The upper column tube of a hi-hat stand, 22.2 mm with a 1 mm wall, has to become slimmer at its top to take the cymbal seat. We can't swage tube, so design a piece that does it. It should look like one with the tube: bright chrome, no visible step.

Heights from the tube's sawn top end:
- The nylon seat cup starts at 49 mm and bottoms at 69 mm. Its socket is 16.42 mm for the first 8 mm, then narrows to 15.92 mm. The cup must stay on without further parts.
- A 7 mm pull rod runs through the middle. Its coupling, a hexagon 11.5 mm over the corners, enters the piece at low seat settings.
- The player lowers the tube over the rod blind, so nothing inside may catch its tip.

The seat passes 330 N down into the tube. Yearly need: 20,000.

I make a hollow cone, cold formed from C10C wire, pierced and knurled. It is silver-brazed into the tube, then polished flush and chromed with it, so the joint disappears.

A spigot of 20.1 mm reaches 8 mm into the 20.2 mm bore, leaving 0.05 mm a side for the braze. Above it, a full 22.2 mm shoulder stands on the tube's end and takes the 330 N directly.

The outside starts flush with the tube, blends into a cone over a 300 mm radius and reaches 16.5 mm at 49 mm. The first 8 mm of the cup's seat are 16.5 mm, the rest tapers to 16 mm. That is 0.08 mm over the socket all along, and the knurl bites into the nylon.

The 13 mm bore passes the coupling. Below mid-height it widens to a funnel of 19.3 mm, which leads the rod in. The wall at the tip is 1.5 mm: 330 N / 68 mm² = 5 MPa.

The part in FreeCAD (millimetres):

```python
"""Neck."""

import math

import FreeCAD as App
import Part
from FreeCAD import Vector

UPPER_D, UPPER_WALL, NECK_D, NECK_L, TAPER_L, BLEND_R, BLEND_L = 22.2, 1, 16.5, 20, 37, 300, 12
NECK_TIP = 16
KNURL_L = 8
NECK_BORE = 13
NECK_LAP = 8
BRAZE_GAP = 0.05
NECK_TOP = BLEND_L + TAPER_L + NECK_L

LAP_R = UPPER_D / 2 - UPPER_WALL - BRAZE_GAP

# The blend arc touches the straight tube and the taper this far from their corner
taper_angle = math.atan2((UPPER_D - NECK_D) / 2, TAPER_L)
tangent_l = BLEND_R * math.tan(taper_angle / 2)
blend_start = Vector(UPPER_D / 2, 0, BLEND_L - tangent_l)
blend_mid = blend_start + Vector(
    BLEND_R * (math.cos(taper_angle / 2) - 1),
    0,
    BLEND_R * math.sin(taper_angle / 2),
)
blend_end = Vector(
    UPPER_D / 2 - tangent_l * math.sin(taper_angle),
    0,
    BLEND_L + tangent_l * math.cos(taper_angle),
)

lower = Part.makePolygon([
    Vector(NECK_BORE / 2, 0, NECK_TOP / 2),
    Vector(LAP_R - 1, 0, 3 - NECK_LAP),  # leads the rod in
    Vector(LAP_R - 0.4, 0, -NECK_LAP),
    Vector(LAP_R, 0, -NECK_LAP),
    Vector(LAP_R, 0, 0),
    Vector(UPPER_D / 2, 0, 0),
    blend_start,
])
blend = Part.Arc(blend_start, blend_mid, blend_end).toShape()
upper = Part.makePolygon([
    blend_end,
    Vector(NECK_D / 2, 0, BLEND_L + TAPER_L),
    Vector(NECK_D / 2, 0, BLEND_L + TAPER_L + KNURL_L),
    Vector(NECK_TIP / 2, 0, NECK_TOP),
    Vector(NECK_BORE / 2, 0, NECK_TOP),
    Vector(NECK_BORE / 2, 0, NECK_TOP / 2),
])

profile = Part.Face(Part.Wire(lower.Edges + [blend] + upper.Edges))
result = profile.revolve(Vector(0, 0, 0), Vector(0, 0, 1), 360)
Part.show(result)
```
